On a roller deck, eleven fixed axles span two side beams. Fitters lower each roller in from above and then screw its axle to the beams from outside. This part, on the inner face of each beam, must hold the axles in place meanwhile.

Datum: the middle axle's centre on the beam's inner face.

- Axle centres: 0, ±88.9, ±177.8, ±266.7, ±355.6 and ±457.2 mm, all at one height.
- Each axle end is 15 mm in diameter with two upright flats, 13 mm apart and 4 mm long. An M10 screw enters it through a 10.4 mm hole in the beam. Before that, a shim 12.8 mm wide and nominally 1 mm thick is slid down between the axle's end and the beam.
- The axle must not turn as the screw is tightened.
- Circlips on the axles reach to 6.6 mm from the beam's face.
- At ±487 mm, 31 mm up, a small sensor is held by two M3 screws, 10 mm above and below its centre.
- The beam is steel, 985 mm long.

200 a year, one design for both sides.

An open notch for each axle does all three things: it lets the axle drop in, stops it turning and sets its height. I cut them in a 4 mm S235 strip, 985 mm long, that is welded to the beam. At 4 mm it reaches past the 1 mm shim, engages 3 mm of the flats' length and stays 2.6 mm clear of the circlips.

Each notch is 13.2 mm wide, 0.2 more than the flats, with a 2 mm lead-in at the top. Its floor is 7.5 mm under the centre, so the axle comes to rest in line with its screw hole. The shim fits the same notch with 0.4 mm to spare. Once tight, the screw clamps the axle to the beam through the shim; the notch only locates it. Under each notch 9.5 mm of strip remain.

An ear 12.5 mm wide rises at each end to 46 mm above the centres and holds the sensor's tapped M3 holes. Laser cutting makes all eleven notches at true pitch in one set-up.

The model, in CadQuery:

```python
"""Axle rest. The flats of the axles drop into its notches, in line with their screws; the right one's ears carry the end sensors. The origin is on the middle roller's axis; y is up."""

import cadquery as cq

DOCK_Z = 430
BODY_X = 495
SKIN = 2
IN_X = BODY_X - SKIN
WEB_L = 2 * IN_X - 1
REST_T, REST_Z0, REST_Z1, REST_PLAY, REST_EAR_X, REST_EAR_TOP = 4, 388, 412, 0.2, 480, 451
END_BEAM_X = 487
END_BEAM_Z = 436
END_SENSOR_SCREW = 10
PITCH = 12.7
ROLLER_D = 50
ROLLER_Z = DOCK_Z - ROLLER_D / 2
ROLLER_X = [PITCH * (7 * k + (k == 5) - (k == -5)) for k in range(-5, 6)]
BEARING_D = 15
AXLE_FLATS = 13


def both_halves(right):
    return [(-x, y) for x, y in reversed(right)] + right


half, top, lead = (AXLE_FLATS + REST_PLAY) / 2, REST_Z1 - ROLLER_Z, 2
web = (
    cq.Workplane("XY")
    .center(0, top - (REST_Z1 - REST_Z0) / 2)
    .rect(WEB_L, REST_Z1 - REST_Z0)
    .extrude(-REST_T)
)
ears = (
    cq.Workplane("XY")
    .center(0, top + (REST_EAR_TOP - REST_Z1) / 2)
    .rarray(REST_EAR_X + WEB_L / 2, 1, 2, 1)
    .rect(WEB_L / 2 - REST_EAR_X, REST_EAR_TOP - REST_Z1)
    .extrude(-REST_T)
)
screws = (
    cq.Workplane("XY")
    .center(0, END_BEAM_Z - ROLLER_Z)
    .rarray(2 * END_BEAM_X, 2 * END_SENSOR_SCREW, 2, 2)
    .circle(3 / 2)
    .extrude(-REST_T)
)
notch = (
    cq.Workplane("XY")
    .polyline(both_halves([(half, -BEARING_D / 2), (half, top - lead), (half + lead, top)]))
    .close()
    .extrude(-REST_T)
)

rest = web.union(ears).cut(screws)
for x in ROLLER_X:
    rest = rest.cut(notch.translate((x, 0, 0)))

result = rest
```
